One compressor feeds six inflatable arms, each through its own valve. This part shares out the air, and when the arms are released all their air comes back through it.

Datum: centre of its footprint on the base board, Y along the row of valves. All ports lie 18 mm above the board.

- Facing +X: six G1/8 fittings at Y ±30, ±60 and ±90, studs 5.5 mm long.
- At the −Y end: the supply, G1/4. At the +Y end: the dump valve, G1/4, which has a 4 mm orifice. Both fittings have 17 mm hexagons.
- Facing −X, at Y −9: a pressure sensor, M5, stud 4 mm long.
- From below: M4 screws at Y 0 and ±75, reaching 5 mm in.

Up to 240 mm of length is free. Working pressure is 0.6 bar, test pressure 2 bar. The air may be damp. Two a year.

Threads, not pressure, set the walls here. I make the block 22 mm wide, 30 mm high and 215 mm long, in 6061-T6.

A gallery of 9.5 mm runs from end to end. Its 71 mm² is more than five times the dump valve's 12.6 mm², so it does not slow the release. From the gallery to the side face there are 11 − 4.75 = 6.25 mm, enough for the whole 5.5 mm stud of an outlet fitting. The G1/4 ends leave 4.4 mm of wall at each side.

The foot holes are drilled 10 mm deep and tapped for 8 mm. That stops 3.25 mm below the gallery, so no screw can open a leak.

For two a year I mill it from bar in two set-ups, then drill and tap the ports in a jig. One block means no joints between outlets. Anodising protects it from the damp air.

The part in OpenSCAD (millimetres):

```openscad
// Manifold.

$fn = 96;
eps = 0.01;

PORT_H = 18;  // all ports above the board
G18 = 9.73;   // ISO 228 G1/8 and G1/4: diameter
G14 = 13.16;
M5 = 5;
MANIFOLD_L = 215;
MANIFOLD_W = 22;
MANIFOLD_H = 30;
MANIFOLD_CORNER = 2;
MANIFOLD_EDGE = 1;
GALLERY_D = 9.5;
END_THREAD = 10;
END_DRILL = 14;
G14_DRILL = 11.8;
MANIFOLD_FEET = [-75, 0, 75];
MANIFOLD_TAP = 8;
PORT_YS = [90, 60, 30, -30, -60, -90];
SENSOR_Y = -9;

module outline() {
    hull() {
        square([MANIFOLD_W - 2 * MANIFOLD_CORNER, MANIFOLD_L], center = true);
        square([MANIFOLD_W, MANIFOLD_L - 2 * MANIFOLD_CORNER], center = true);
    }
}

module body() {
    hull() {
        linear_extrude(MANIFOLD_H - MANIFOLD_EDGE) outline();
        linear_extrude(MANIFOLD_H) offset(delta = -MANIFOLD_EDGE) outline();
    }
}

// Bore going down from z = 0
module bore(d, depth) {
    translate([0, 0, -depth]) cylinder(d = d, h = depth + eps);
}

difference() {
    body();

    // Gallery and end ports
    translate([0, 0, PORT_H]) rotate([90, 0, 0])
        cylinder(d = GALLERY_D, h = MANIFOLD_L + 2 * eps, center = true);
    for (s = [1, -1])
        translate([0, s * MANIFOLD_L / 2, PORT_H]) rotate([-s * 90, 0, 0]) {
            bore(G14_DRILL, END_DRILL);
            bore(G14, END_THREAD);
        }

    // Side ports
    for (y = PORT_YS)
        translate([MANIFOLD_W / 2, y, PORT_H]) rotate([0, 90, 0])
            bore(G18, MANIFOLD_W / 2);

    // Sensor port
    translate([-MANIFOLD_W / 2, SENSOR_Y, PORT_H]) rotate([0, -90, 0])
        bore(M5, MANIFOLD_W / 2);

    // Tapped holes for the feet
    for (y = MANIFOLD_FEET)
        translate([0, y, -eps]) {
            cylinder(r = 2, h = MANIFOLD_TAP + eps);
            cylinder(d = 3.3, h = MANIFOLD_TAP + 2 + eps);
        }
}
```
